We need the front panel between a toy robot's legs. It carries the emblem and hides the steering. Measure from the floor at the body's middle, y negative to the front.

It lies in a channel with its floor at y −25, 42.5 wide at z 9 and 39.5 just below z 98, with a 1 mm radius along both sides of its floor. Above z 98 the floor runs on without side walls, 53 wide there and 57 at z 119. In that floor, which is 2 mm thick, are 2.8 mm holes at x 0, z 42 and 60, for 2.6 x 8 tapping screws, and 2.6 mm holes at x ±10, z 110.

The steering fills x ±13 at y −42 and ±12.4 at y −50, narrowing to ±8 at y −59, up to z 22.5, with a 6.4 mm screw head to z 24.6 at x −9.4, y −45. Its 18 mm wheels touch the floor. A flap of the torso hangs at y −30.2 above z 94. The torso's hem, at z 120.8 near y −29, needs something to land on when a child pushes the torso. The emblem is a shield label, 34 x 41.5, from z 50.5 up.

Indoor use; 100,000 a year.

A thin shell with a hollow nose suits injection moulding in ABS. The wall is 1.6 mm, and its walls draft forward from the back edge, the nose by 7 degrees because it is deep. The nose reaches y −61 and stays open below for the wheels.

Above z 94 the face keeps to y −30, just behind the flap. Below that it slopes out to y −35. The back edge has a 0.8 mm chamfer, which seats the panel on the channel's floor and not on its corner radius: the flat edge lies 1.08 mm from the channel's wall. With 0.5 mm the panel would stand 0.02 mm up on the radius, or 0.05 mm if it sits 0.1 mm to one side; with 0.8 mm that shift lifts it by less than 0.001 mm. The chamfer is cut with mitred corners, because a plain one of 0.8 mm cannot turn round the panel's 0.7 mm corners.

Two pegs of 2.4 mm locate the top, and two bosses take screws from behind, so none shows. Two small nibs at x ±18 reach under the hem with about 0.3 mm to spare and catch it when the torso is pushed. The label lies in a seat 0.3 mm deep, which guards its edge from fingernails. The seat follows the label's own outline with 0.3 mm to spare all round: 34.6 x 42.1, from z 50.2 up. Its corners have a radius of only 0.3 mm. A seat of the label's bare width with 5 mm corners would have its point rounded off at z 51.3, so the label would lap over the rim by 0.8 mm there and have no play at the sides.

CAD program (build123d, mm):

```python
"""Centre panel."""

import math
from functools import reduce
from build123d import *

FRONT, BACK = -1, 1
SIDES = (-1, 1)
THIN = 1.5
DRAFT = 1.0
RIB_DRAFT = 0.6
THIN_COVE = THIN / 2
BOSS_D = 5.6
PILOT_D = 2.15
PEG_D = 2.4
PEG_L = 2.5
SOLE_Z = 9
THIGH_Z = 98
PANEL_Y, PANEL_WALL = -25, 1.6
PANEL_CHAMFER = 0.8  # on the back edge, to clear the radius in the legs' channel; with 0.5 the panel would stand on it
PANEL = [(-27.5, 119), (-25, THIGH_Z), (-19.5, THIGH_Z), (-21, 30), (-21, SOLE_Z + 0.3), (21, SOLE_Z + 0.3), (21, 30), (19.5, THIGH_Z), (25, THIGH_Z), (27.5, 119)]
PANEL_SIDE = [(20, 125), (30, 125), (30, 94), (35, 32.5), (31, 30.5), (31, 2), (20, 2)]
NOSE, NOSE_SIDE, NOSE_DRAFT = [(-17, 38), (-17.8, 2), (17.8, 2), (17, 38)], [(20, 33), (34, 32), (61, 24.3), (61, 11.5), (20, SOLE_Z + 0.5)], 7
SHIELD, SHIELD_DEPTH, SHIELD_PLAY = [(-17, 92), (-17, 72), (-11, 57), (0, 50.5), (11, 57), (17, 72), (17, 92)], 0.3, 0.3  # the emblem's label, and the depth and play of its seat
PANEL_SCREWS, PANEL_PEGS = [(0, 42), (0, 60)], [(-10, 110), (10, 110)]
NIB_X = 18
NIB_Y = -29.3
NIB_Z = 120.5


def tan(degrees):
    return math.tan(math.radians(degrees))


def plane(axis, at):
    """The sketch plane across an axis: (y, z) across X, (x, z) across Y, (x, y) across Z."""
    return {"X": Plane.YZ.offset(at), "Y": Plane.XZ.offset(-at), "Z": Plane.XY.offset(at)}[axis]


def span(u0, u1, v0, v1):
    return [(u0, v0), (u1, v0), (u1, v1), (u0, v1)]


def inset(points, by):
    """A polygon with all its sides moved inward."""
    ring = [Vector(*p) for p in points]
    turn = math.copysign(1, sum(a.cross(b).Z for a, b in zip(ring, ring[1:] + ring[:1])))
    moved = []
    for a, b, c in zip(ring[-1:] + ring[:-1], ring, ring[1:] + ring[:1]):
        m, n = (Vector(0, 0, turn).cross(e).normalized() for e in (b - a, c - b))
        corner = b + (m + n) * (by / (1 + m.dot(n)))
        moved.append((corner.X, corner.Y))
    return moved


def outline(points, radius=0):
    face = Face(Wire.make_polygon(points))
    return (face.fillet_2d(radius, face.vertices()) if radius else face).outer_wire()


def between(near, far, a, b, axis="Y"):
    """The ruled solid from one outline at a to another at b."""
    return Solid.make_loft([plane(axis, a) * near, plane(axis, b) * far], ruled=True)


def prism(points, a, b, draft=DRAFT, radius=0, axis="Y"):
    """A polygon drawn from a to b. It narrows by the draft, or widens if that is negative."""
    return between(outline(points, radius), outline(inset(points, abs(b - a) * tan(draft)), radius), a, b, axis)


def cone(at, a, b, d, draft=0, axis="Y"):
    """A round post of diameter d at a, drawn to b. It narrows by the draft, or widens if that is negative."""
    start, end = (plane(axis, s).from_local_coords(at) for s in (a, b))
    base, length = Plane(start, z_dir=end - start), abs(b - a)
    return Solid.make_cone(d / 2, d / 2 - length * tan(draft), length, base) if draft else Solid.make_cylinder(d / 2, length, base)


def half_space(side, y=0):
    return prism(span(-200, 200, -100, 400), y, y + side * 150, 0)


def slab(front_view, side_view, side, wall=0, draft=DRAFT, edge=0, start=-1, cove=0):
    """A faceted body: its front view (x, z), drafted from the depth start, cut to its side view (depth, z), with rounded edges. cove: their least radius."""
    deep = max(d for d, _ in side_view) + 1
    solid = (prism(inset(front_view, wall + min(start, 0) * tan(draft)), side * start, side * deep, draft)
             & prism([(side * d, z) for d, z in inset(side_view, wall)], -90, 90, 0, axis="X")).solid()
    if (radius := max(edge - wall, cove)) > 0.25:
        solid = solid.fillet(radius, [e for e in solid.edges() if side * e.center().Y > start + 0.1])
    return solid


def joined(*solids):
    return reduce(lambda a, b: a.fuse(b), solids)


def pilot(at, top, bottom, axis="Y", d=PILOT_D):
    """The drafted hole in which a tapping screw forms its thread."""
    return cone(at, top, bottom, d, RIB_DRAFT, axis)


def panel_skin(wall, below=0, cove=0):
    """The nose is open below, for the steering wheels: its room runs on past the lower edge."""
    nose_side = [(d, z if z > 15 else z - wall - below) for d, z in NOSE_SIDE]
    return joined(slab(PANEL, PANEL_SIDE, FRONT, wall, 2, 0.7, -PANEL_Y - 1, cove), slab(NOSE, nose_side, FRONT, wall, NOSE_DRAFT, 0.8, -PANEL_Y - 1, cove))


def back_chamfer():
    """The cutter for the back edge's chamfer. Its corners are mitred, as a plain chamfer of this size can't turn round the panel's."""
    kept = prism(inset(PANEL, PANEL_CHAMFER + tan(2) + 1), PANEL_Y + 1, PANEL_Y - 2, -45)  # the panel's own draft is 2 degrees
    return prism(span(-30, 30, 0, 125), PANEL_Y + 0.5, PANEL_Y - 1.5, 0) - kept


room = panel_skin(PANEL_WALL, 4, THIN_COVE).cut(*[cone(at, PANEL_Y, -40, BOSS_D, -RIB_DRAFT) for at in PANEL_SCREWS], *[cone(at, PANEL_Y, -40, 3.2, -DRAFT) for at in PANEL_PEGS])
with BuildPart() as part:
    add(panel_skin(0) - half_space(BACK, PANEL_Y))
    add(back_chamfer(), mode=Mode.SUBTRACT)
    add(room, mode=Mode.SUBTRACT)
    add([cone(at, PANEL_Y, PANEL_Y + PEG_L, PEG_D) for at in PANEL_PEGS])
    add([prism(span(s * NIB_X - 3, s * NIB_X + 3, NIB_Z - 2.4, NIB_Z), PANEL_Y, NIB_Y) for s in SIDES])
    add([pilot(at, PANEL_Y, PANEL_Y - 6.3) for at in PANEL_SCREWS], mode=Mode.SUBTRACT)
    add(prism(inset(SHIELD, -SHIELD_PLAY), PANEL_Y - 1, -40, 0, SHIELD_PLAY) - slab(PANEL, PANEL_SIDE, FRONT, SHIELD_DEPTH, 2, start=-PANEL_Y - 1), mode=Mode.SUBTRACT)

result = part.part
```
